Please design the inlet end of a suction blower's shell. It covers the first wheel, leads air into it and carries the foam ring that seals against the extractor's plate.

Measure heights from the shoulder of the steel casing below, toward the inlet. Above that shoulder the casing is a 0.8 mm wall, 142.09 mm across and straight for 6.7 mm. Fixed parts inside reach a radius of 64.5 mm. The wheel is 120 mm across and its front reaches 31.6 mm; its neck, 43.6 mm in bore, ends at 33.1 mm. Nothing fixed may come within 1 mm of the wheel.

The stick-on foam ring is 90 mm inside and 136 mm outside, and needs a flat face. The plate's hole is 80 mm.

Open flow is at least 40 l/s. With the hose blocked, suction inside the ring reaches 23 kPa and pulls the unit onto the foam. There is 165 mm of room across. The joint must close without welding or hand fitting, 200,000 times a year.

The foam needs a flat face, the wheel needs a close-fitting inlet, and the joint must close without welding. One cup drawn from 0.8 mm galvanised steel gives all three, and press tools suit the volume.

The cup is 143.6 mm across and 34.9 mm deep, which puts the inside of its floor 1 mm above the wheel's neck. The outside corner radius is 3.2 mm, four sheet thicknesses. The floor then stays flat out to a radius of 68.6 mm, just past the foam's 68 mm; a 4 mm corner would leave the foam's edge unsupported.

In the middle, the floor turns down into a 40 mm bell mouth. Its lip dips 1.8 mm into the neck, 1 mm clear all round, so less air leaks back to the inlet.

The 142.0 mm bore presses on the casing 0.09 mm tight, and six staked dents at the rim hold a cover that is drawn slack. Suction puts up to 0.023 × π × 45² = 146 N on the foam.

The part in FreeCAD (millimetres):

```python
"""Inlet cover."""

import math

import FreeCAD as App
import Part
from FreeCAD import Vector

SHEET = 0.8  # thickness of cups, discs, vanes and straps
NOTCHES = 6
SHELL_R, CUP_CORNER, SEAM = 71.8, 3.2, 75
STAKE_W, STAKE_LONG, STAKE_DEEP = 3, 1.5, 0.7  # six round each rim, which hold a cup that is drawn slack
EYE, LIP, LIP_BEND = 40, 2.8, 1.8  # each stage's inlet is a bell mouth that dips into the impeller's neck
IMPELLER_Z, STAGE_PITCH = 72.5, 25
EYE_NECK, EYE_GAP = 2, 1  # the neck runs this near to both lip and floor
IMPELLER = dict(high=7)
CUP_FLOOR = IMPELLER_Z + IMPELLER["high"] + 3 * SHEET + EYE_NECK + EYE_GAP
COVER_FLOOR = CUP_FLOOR + STAGE_PITCH


def turned(edges):
    """An outline in the XZ plane revolved about Z."""
    body = Part.Face(Part.Wire(edges)).revolve(Vector(0, 0, 0), Vector(0, 0, 1), 360)
    if body.Volume < 0:
        body.reverse()
    return body


def stakes(radius, z, inset):
    """The dents that the staking punches leave in a wall's outside (inset 0) or inside."""
    r = radius - inset
    width = STAKE_W + inset
    corners = [(r - STAKE_DEEP, z), (r + STAKE_DEEP, z + 2 * STAKE_LONG), (r + STAKE_DEEP, z - 1), (r - STAKE_DEEP, z - 0.1 - inset / 2)]
    points = [Vector(x, -width / 2, h) for x, h in corners]
    dent = Part.Face(Part.makePolygon(points + points[:1])).extrude(Vector(0, width, 0))
    return [dent.rotated(Vector(0, 0, 0), Vector(0, 0, 1), i * 360 / NOTCHES) for i in range(NOTCHES)]


def cover_form(inset):
    r, deep = SHELL_R - inset, COVER_FLOOR - SEAM - inset
    corner, bend = CUP_CORNER - inset, LIP_BEND - inset
    eye = EYE / 2 + inset
    s = math.sqrt(0.5)

    axis_low = Vector(0, 0, 0)
    rim = Vector(r, 0, 0)
    wall_top = Vector(r, 0, deep - corner)
    corner_mid = Vector(r - corner + corner * s, 0, deep - corner + corner * s)
    floor_out = Vector(r - corner, 0, deep)
    # The dish in the middle of a cup's floor, whose bottom is punched out to leave the lip
    floor_in = Vector(eye + bend, 0, deep)
    bend_mid = Vector(eye + bend - bend * s, 0, deep - bend + bend * s)
    lip_top = Vector(eye, 0, deep - bend)
    lip_low = Vector(eye, 0, deep - LIP)
    axis_top = Vector(0, 0, deep - LIP)

    return turned([
        Part.LineSegment(axis_low, rim).toShape(),
        Part.LineSegment(rim, wall_top).toShape(),
        Part.Arc(wall_top, corner_mid, floor_out).toShape(),
        Part.LineSegment(floor_out, floor_in).toShape(),
        Part.Arc(floor_in, bend_mid, lip_top).toShape(),
        Part.LineSegment(lip_top, lip_low).toShape(),
        Part.LineSegment(lip_low, axis_top).toShape(),
        Part.LineSegment(axis_top, axis_low).toShape(),
    ])


outside = cover_form(0).cut(stakes(SHELL_R, 0, 0))
inside = cover_form(SHEET).cut(stakes(SHELL_R, 0, SHEET))
cover = outside.cut(inside)
cover = cover.cut(Part.makeCylinder(EYE / 2, COVER_FLOOR - SEAM - LIP))

result = cover.removeSplitter()
Part.show(result)
```
